A relay pin, 0.5 mm thick and 3.5 mm long, plugs through the floor of a socket and must pass 6 A to a brass bar. Design the contact between them; 1.5 million are needed a year.

Take the pin's centre at the floor as datum, with x through the pin's thickness, y down into the socket and z across it.

- The cell is free for 1.3 mm each side in x and from y 0.7 to 11. In z it runs from -1.2 to +3.4, but up to y 4.3 a moving part needs the room beyond z +1.5.
- The bar is 0.8 mm thick, x -0.2 to +0.6. It comes up from below and ends at y 4.4. Down to y 7.9 it fills z +1.1 to +3.3 only, and below that z -1.1 to +3.3. Below the cell it lies in a channel with about 0.1 mm of play each side, so its end can shift a little in x. The joint must be reachable by welding electrodes.

Pins may arrive slightly off centre. Five such contacts are pulled at once by a finger-driven ejector, so keep the grip near 2 N a side. Air reaches 70 °C.

Two leaves gripping the pin from both sides give two current paths and centre themselves on it. I bend them from one tinned phosphor bronze strip, 0.3 x 2.2 mm, joined by a round bow below. The bow's inner radius is 0.6 mm, two thicknesses.

The mouth flares to catch a pin that is off centre. The throat sits 2.2 mm below the floor, so 1.3 mm of pin passes it. It stands open 0.13 mm, and a 0.5 mm pin spreads each leaf by about 0.19 mm. I estimate 2 N a side, counting the give of the bow.

A tab 2 mm wide rises from the edge of one leaf and lies flat on the bar's side at x 0.6. It stands clear above both leaves, so the electrodes reach it. It carries 6 / (0.3 x 2) = 10 A/mm² over about 2 mm. That is a high current density, to be checked in a temperature test.

The model, in CadQuery:

```python
"""Load contact."""

import cadquery as cq

WIDTH = 6.2
SKIN = 0.8
PLAY = 0.1
RIM = WIDTH - SKIN
PIN_Z = 2
LEAF_T, LEAF_W, LEAF_R, CONTACT_END = 0.3, 2.2, 0.75, 7.6
LEAF = [(0.7, 0.9), (0.17, 2.2), (LEAF_R, 4.1)]  # mouth, throat and shoulder
TAB_Y, TAB_H = 5.5, RIM - PLAY - PIN_Z
WELD_TAB = (2, TAB_H)  # it stands clear of both leaves, open to the electrodes
ROOT = CONTACT_END - LEAF_R - LEAF_T / 2


def leaf_side(distance):
    """The corners of a leaf's side, at that distance outward from its centre line."""
    line = [cq.Vector(x, y, 0) for x, y in [*LEAF, (LEAF_R, ROOT)]]
    runs = [(b - a).normalized() for a, b in zip(line, line[1:])]
    normals = [cq.Vector(run.y, -run.x, 0) for run in runs]
    return [
        p + (m + n) * (distance / (1 + m.dot(n)))
        for p, m, n in zip(line, normals[:1] + normals, normals + normals[-1:])
    ]


def contact():
    """Two leaves behind a flared mouth, which stand 0.37 closer than the pin is thick, and press with 2 N each."""
    base = cq.Workplane("XY").workplane(offset=-LEAF_W / 2)
    inner, outer = leaf_side(-LEAF_T / 2), leaf_side(LEAF_T / 2)
    outline = [(p.x, p.y) for p in inner + outer[::-1]]
    leaf = base.polyline(outline).close().extrude(LEAF_W)

    # the bends at throat and shoulder turn opposite ways
    for radius, corners in (
        (LEAF_R + LEAF_T / 2, (inner[1], outer[2])),
        (LEAF_R - LEAF_T / 2, (outer[1], inner[2])),
    ):
        edges = [
            leaf.edges("|Z").edges(cq.selectors.NearestToPointSelector(p.toTuple())).val()
            for p in corners
        ]
        leaf = leaf.newObject(edges).fillet(radius)

    r_in, r_out = LEAF_R - LEAF_T / 2, LEAF_R + LEAF_T / 2
    bow = (
        base.moveTo(r_out, ROOT)
        .threePointArc((0, ROOT + r_out), (-r_out, ROOT))
        .lineTo(-r_in, ROOT)
        .threePointArc((0, ROOT + r_in), (r_in, ROOT))
        .close()
        .extrude(LEAF_W)
    )

    width, height = WELD_TAB
    tab = cq.Workplane("XY", origin=(LEAF_R, TAB_Y, 0)).box(
        LEAF_T, width, height, centered=(True, True, False)
    )
    return bow.union(leaf).union(leaf.mirror("YZ")).union(tab)


result = contact()
```
